The left wing of our drone ends in bare foam and an open carbon tube. One piece should close that end and carry the upright winglet.

Measure from the wing's end plane and from the leading edge there. The end section is 112 mm long and 17.3 mm thick, with 0.3 mm of tape on its skin. The tube has a 6 mm bore; its axis meets the end plane 38 mm behind the leading edge and level with it, running outward and 26° back, and the tube stops about 2.5 mm short of the plane. A wooden hinge rail lies against the section's rear face and must pass.

The winglet is a flat plate 2.5 mm thick, parallel to the centre plane, with 3.4 mm holes 27 and 97 mm behind the leading edge and level with it. It weighs about 26 g, and launch at 90 m/s² makes that 2.3 N. Landings add knocks. We build 300 aircraft a year.

A winglet glued to foam alone could tear out at a knock, so the cap holds on to two things: the wing's skin and the tube.

A skirt 7 mm deep slips over the taped section with a 0.8 mm wall. It is open at the back for the hinge rail. A 5.8 mm plug follows the tube's 26° sweep and reaches about 17 mm into its bore, where it is bonded.

The outer face is flat and 1 mm thick. It offers about 1,700 mm² of glue area, ample for 2.3 N. Two 3 mm pins, as long as the winglet is thick, enter its holes. They set its angle while the glue cures and bear knocks from ahead and below afterwards.

Thin skirt, slanted plug and pins in one piece suit powder sintering, and PA12 is tough enough to give a little on landing.

The model, in build123d:

```python
"""Left tip cap, drawn where it sits on the aircraft.

x runs to the right wing from the centre plane, z up from the chord plane, and a station is the distance behind the nose, along -y.
The left wing's end plane is x = -500, and the leading edge there is at station 393.
"""

import functools
import math
from build123d import *

HALF_SPAN = 500
TIP_RIB = (HALF_SPAN, 393, HALF_SPAN, 17.5, 17.5)
ROOT_RIB = (137, 214, 91, 23, 23)
AEROFOIL = [(0.006, 0.12, 0.10), (0.025, 0.24, 0.19), (0.06, 0.36, 0.28), (0.12, 0.46, 0.35), (0.2, 0.53, 0.40),
            (0.33, 0.56, 0.43), (0.48, 0.53, 0.44), (0.64, 0.45, 0.41), (0.82, 0.30, 0.30)]
EDGE_THICK = 6
TAPE_THICK = 0.3
HINGE_X, HINGE_STATION, HINGE_SWEEP = 88, 355, 21
RAIL_WIDE = 8
WINGLET_THICK = 2.5
CAP_WIDE, CAP_WALL, CAP_END = 7, 0.8, 1  # the tip cap, which carries it
CAP_PLUG_LONG, CAP_PIN_D, CAP_PIN_STATIONS = 20, 3, (420, 490)
TUBE_D = 8
TUBE_WALL = 1
GLUE_PLAY = 0.4
MAIN_TEES_APART = 195
MAIN_TEE_STATION = 235
SPAR_SWEEP = 26


def sin(degrees):
    return math.sin(math.radians(degrees))


def cos(degrees):
    return math.cos(math.radians(degrees))


def tan(degrees):
    return math.tan(math.radians(degrees))


def spot(x, station, z=0):
    return Vector(x, -station, z)


def foam_edge(x):
    """The station of the foam's trailing edge."""
    return HINGE_STATION + (x - HINGE_X) * tan(HINGE_SWEEP) - RAIL_WIDE / cos(HINGE_SWEEP)


def rib(nose_x, nose_station, tail_x, lower_thick, upper_thick, grow=0):
    nose, tail = spot(nose_x, nose_station), spot(tail_x, foam_edge(tail_x))
    nose -= (tail - nose).normalized() * grow * 1.2
    point = lambda share, z: nose + (tail - nose) * share + Vector(0, 0, z + math.copysign(grow, z))
    upper = [point(share, above * upper_thick) for share, above, _ in AEROFOIL] + [point(1, EDGE_THICK / 2)]
    lower = [point(share, -below * lower_thick) for share, _, below in AEROFOIL] + [point(1, -EDGE_THICK / 2)]
    run = [math.sqrt(row[0]) for row in AEROFOIL] + [1]
    curve = Edge.make_spline([*upper[::-1], nose, *lower], parameters=[*(1 - r for r in run[::-1]), 1, *(1 + r for r in run)])
    return Wire([curve, Edge.make_line(lower[-1], upper[-1])])


@functools.cache
def panel(grow=0):
    return Solid.make_loft([rib(*ROOT_RIB, grow), rib(*TIP_RIB, grow)], ruled=True)


def rod(at, way, d, start, end):
    way = Vector(way).normalized()
    return Solid.make_cylinder(d / 2, end - start, Plane(Vector(at) + way * start, z_dir=way))


MAIN_TEE = spot(MAIN_TEES_APART / 2, MAIN_TEE_STATION)
SPAR_WAY = spot(cos(SPAR_SWEEP), sin(SPAR_SWEEP))


def on_spar(x):
    return MAIN_TEE + SPAR_WAY * ((x - MAIN_TEE.X) / SPAR_WAY.X)


@functools.cache
def make_right_tip_cap():
    """Slips over the wing's end and plugs the spar; the winglet is bonded to its whole face."""
    with BuildPart() as cap:
        add(panel(TAPE_THICK + CAP_WALL))
        split(bisect_by=Plane.YZ.offset(HALF_SPAN - CAP_WIDE))
        add(panel(TAPE_THICK), mode=Mode.SUBTRACT)
        extrude(Face(rib(*TIP_RIB, TAPE_THICK + CAP_WALL)), CAP_END, dir=(1, 0, 0))
        add(rod(on_spar(HALF_SPAN), SPAR_WAY, TUBE_D - 2 * TUBE_WALL - GLUE_PLAY / 2, -CAP_PLUG_LONG, TUBE_D / 2))
        split(bisect_by=Plane.YZ.offset(HALF_SPAN + CAP_END), keep=Keep.BOTTOM)
        add([rod(spot(HALF_SPAN + CAP_END, station), (1, 0, 0), CAP_PIN_D, 0, WINGLET_THICK) for station in CAP_PIN_STATIONS])
    return cap.part


right = make_right_tip_cap()

with BuildPart() as left:
    add(right.mirror(Plane.YZ))

result = left.part
```
